We need the front guide for the spindle of a drill-press tapping attachment. The steel spindle is 11.96 mm across, turns at up to 3,500 rpm and slides 14.65 mm.

The guide sits in a steel carrier that stands still. Measure from the ledge in the carrier's bore. Behind the ledge the bore is 19.00 mm for 4.2 mm, and a ball bearing begins at 4.7 mm. In front of it the bore is 18 mm.

A coil spring, 15.2 mm inside and 17.4 mm outside, stands on the guide level with the ledge. It pushes a cushion ring forward with 13.8 N. That ring has a 12.2 mm bore, and its rear face rests 8 mm in front of the ledge. As the tap is pressed onto the work the ring must give 2 mm, then stop firmly on the guide, which passes up to 100 N into the carrier.

It runs in grease renewed every 500 hours, and some chips and oil may get in. Yearly need: 1,500.

One bush does three jobs here: it guides the spindle, seats the spring and stops the cushion ring. It is turned from CuSn12, a bronze that runs well on a steel spindle in grease.

The rear part is 19.04 mm across, 0.04 mm tight in the carrier, and 4.2 mm long, which leaves 0.5 mm to the ball bearing. The starting thrust pushes the bush away from the ledge, so the press fit alone must hold 100 N. I estimate 1.2 kN; to be tested.

The press closes the bore in, so that length is relieved to 12.5 mm. The spindle runs only in the 6 mm nose, bored 12.0 mm for 0.04 mm of play. The press draws in the nose's root too, by up to about 0.03 mm, which would leave only 0.01 mm of play there. So the nose must be reamed to 12.0 mm again once the bush is in the carrier.

The nose is 14.6 mm across and passes inside the spring with 0.3 mm all round. Its 6 mm length stops the ring after 2 mm. Pressure on its end is 100 N / 50 mm² = 2 MPa. The step behind the nose is the spring's seat.

The model, in FreeCAD:

```python
"""Spindle bearing, from the nose's front end; z points to the rear, and the ledge in the carrier is at z = 6."""

import FreeCAD as App
import Part
from FreeCAD import Vector

BREAK = 0.3  # broken edges
BUSH_PRESS = 0.04
CUSHION = 2
CUSHION_SPRING = dict(wire=1.1, outer=17.4, active_coils=2, free_length=16, fitted_length=8)
Z_CUSHION = -10  # this, Z_SUN and Z_BUSH count from a point 2.3 mm in front of the ledge
Z_SUN = 7
SPINDLE_D = 12
SPIGOT_L = 3.3
CUSHION_FLANGE = 1
CUSHION_L = SPIGOT_L + CUSHION_FLANGE
Z_BUSH, BUSH_D, BUSH_NOSE_D, BUSH_NOSE_L = Z_CUSHION + CUSHION_L + CUSHION, 19, 14.6, CUSHION_SPRING["fitted_length"] - CUSHION
BUSH_L = Z_SUN - 0.5 - Z_BUSH
BUSH_OUT = [
    (BUSH_NOSE_D, 0),
    (BUSH_NOSE_D, BUSH_NOSE_L),
    (BUSH_D + BUSH_PRESS - 2 * BREAK, BUSH_NOSE_L),
    (BUSH_D + BUSH_PRESS, BUSH_NOSE_L + BREAK),
    (BUSH_D + BUSH_PRESS, BUSH_L),
]
BUSH_IN = [(SPINDLE_D, 0), (SPINDLE_D, BUSH_NOSE_L), (SPINDLE_D + 0.5, BUSH_NOSE_L), (SPINDLE_D + 0.5, BUSH_L)]  # relieved where the press closes it in


def section(outside, inside):
    """Half section of a turned piece."""
    points = [Vector(d / 2, 0, z) for d, z in outside + inside[::-1]]
    return Part.Face(Part.makePolygon(points + points[:1]))


bearing = section(BUSH_OUT, BUSH_IN).revolve(Vector(0, 0, 0), Vector(0, 0, 1), 360)

result = bearing
Part.show(result)
```
